- Loose cover for the hold of a Valentine's gift rover. It hides the present, says what the gift is about, and lifts off with one hand.
- The tub's inside is 63 × 45 mm, its corners cut at 45° by 6.3 mm and rounded at 4 mm.
- It rests 4.6 mm below the rim on pads: 2.5 mm deep in the other three corners than the front right, 30 × 2.5 mm at the middle of each long side, and one at the front.
- In the front right corner a post fills the space to 7 mm from the cut inner face. A mast's head above it, 23.4 mm wide, reaches back just as far, and the lid must lift straight past it. Level with the pads, a shelf reaches 1.6 mm further in than the post and carries the lid there.
- A finger may press on it with 10 N.
- Up to 20 mm above the rim is free.
- One per rover, 100 a year, unpainted.

The lid needs a handle and a message, and a bed of roses gives both. I print it in red PLA, plate down, as one piece.

The plate is 1.6 mm thick with 0.3 mm of room inside the tub. Between the side pads it spans 40 mm; 10 N in the middle, spread over their 30 mm width, gives about 8 MPa. The front right corner is cut off 0.3 mm behind the mast's head, so the lid rises straight past it.

Ten roses in three sizes cover the plate. The tallest are 11.4 mm high and stand 8.4 mm above the rim, enough for fingertips. Each rose is a set of rings, one inside the other, with three petals to a ring and each ring turned by half a petal. The petals are 0.9 mm thick, two wide beads, and flare gently enough to print without support. A solid core joins them low down.

CAD program (build123d, mm):

```python
"""Rose lid. Origin: the middle of the plate's underside."""

import math
from build123d import *

EDGE = 0.5                  # chamfer on edges that lie on the print bed
FINE_EDGE = 0.3             # how far the outside of a petal's lip draws in at the top
BODY_LENGTH = 67
BODY_WIDTH = 49
CORNER_CUT, CORNER_R = 7.5, 6
WALL = 2
MAST_TURN = 45              # it stands square to the cut corner
HEAD_THICK = 7
LID_THICK, LID_GAP = 1.6, 0.3
PETALS, PETAL_THICK = 3, 0.9
WHORL_STEP, WHORL_DROP = 2.4, 0.2           # each whorl lies so far inside and under the last
CORE_R, CORE_DEPTH = 0.74, 0.42             # the solid heart of a rose, as shares of its radius
NOTCH_WIDTH, NOTCH_DEPTH = 0.6, 0.26        # between two petals, likewise
NOTCH_FLOOR, SHOULDER_R = 0.4, 0.36         # the notch's flat bottom; a petal's round corner, as a share of the radius
FLARE = [(0.76, 0.8), (0.84, 0.38), (1, 0.11)]  # a petal's outside: radius and depth under its top, likewise
ROSE_TURN = -4              # direction of the first notch
LARGE, MEDIUM, SMALL = (9.2, 11.4), (7.5, 8.5), (5.2, 5.4)  # radius, height
ROSES = [(-6.1, -13.8, LARGE), (6.6, 0.3, LARGE), (21, 12.2, LARGE),
         (11.1, -15.3, MEDIUM), (22, -4.7, MEDIUM), (-22, -3.8, MEDIUM), (-23.4, -16.3, SMALL),
         (-8, 7, MEDIUM), (5.5, 15.5, SMALL), (-22, 13.5, MEDIUM)]
POST_DEPTH = WALL + HEAD_THICK              # so that the lid, lifted straight up, passes the mast's head
CORNER = Pos((BODY_LENGTH - CORNER_CUT) / 2, (CORNER_CUT - BODY_WIDTH) / 2) * Rot(0, 0, MAST_TURN)


def tub_plan(inset=0.0):
    """The body from above: a rectangle with cut and rounded corners, drawn in by inset."""
    with BuildSketch() as plan:
        Rectangle(BODY_LENGTH - 2 * inset, BODY_WIDTH - 2 * inset)
        chamfer(plan.vertices(), CORNER_CUT - inset * (2 - math.sqrt(2)))
        fillet(plan.vertices(), CORNER_R - inset)
    return plan.sketch


def corner_band(depth):
    """All that lies within depth of the mast's corner, seen from above."""
    with BuildSketch() as band:
        with Locations(CORNER):
            Rectangle(BODY_WIDTH, 2 * depth)
    return band.sketch


def whorl(radius, height):
    """A ring of flared petals that stands on z = 0."""
    outside = [Vector(radius * r, height - radius * depth) for r, depth in FLARE]
    lip = [Vector(radius - FINE_EDGE, height), Vector(radius - PETAL_THICK, height)]
    inside = [point - Vector(PETAL_THICK, 0) for point in outside[:-1]] + [lip[-1]]
    half, root, over = radius * NOTCH_WIDTH / 2, height - radius * NOTCH_DEPTH, height + 0.05
    with BuildPart() as petals:
        with BuildSketch(Plane.XZ):
            with BuildLine():
                ThreePointArc(outside)
                Polyline(outside[-1], *lip)
                ThreePointArc(inside)
                Polyline(outside[0], (outside[0].X, 0), (inside[0].X, 0), inside[0])
            make_face()
        revolve(axis=Axis.Z)

        # Notches part the petals and round their shoulders
        with BuildSketch(*(Plane.YZ.rotated((0, 0, k * 360 / PETALS)) for k in range(PETALS))):
            with BuildLine():
                Line((0, root), (NOTCH_FLOOR / 2, root))
                RadiusArc((NOTCH_FLOOR / 2, root), (half, over), radius * SHOULDER_R)
                Line((half, over), (0, over))
                mirror(about=Plane.YZ)
            make_face()
        extrude(amount=radius + PETAL_THICK, mode=Mode.SUBTRACT)
    return petals.part


def rose(radius, height):
    """Whorls one inside the other, each turned by half a petal."""
    with BuildPart() as bloom:
        Cylinder(radius * CORE_R, height - radius * CORE_DEPTH, align=(Align.CENTER, Align.CENTER, Align.MIN))
        for k in range(int(radius // WHORL_STEP)):
            add(whorl(radius - k * WHORL_STEP, height - k * WHORL_DROP), rotation=(0, 0, ROSE_TURN + k * 180 / PETALS))
    return bloom.part


with BuildPart() as lid:
    with BuildSketch():
        add(tub_plan(WALL + LID_GAP))
        add(corner_band(POST_DEPTH + LID_GAP), mode=Mode.SUBTRACT)
    extrude(amount=LID_THICK)
    chamfer(lid.edges().group_by(Axis.Z)[0], EDGE)
    for size in (LARGE, MEDIUM, SMALL):
        with Locations([(x, y, LID_THICK) for x, y, its_size in ROSES if its_size == size]):
            add(rose(*size))

result = lid.part
```
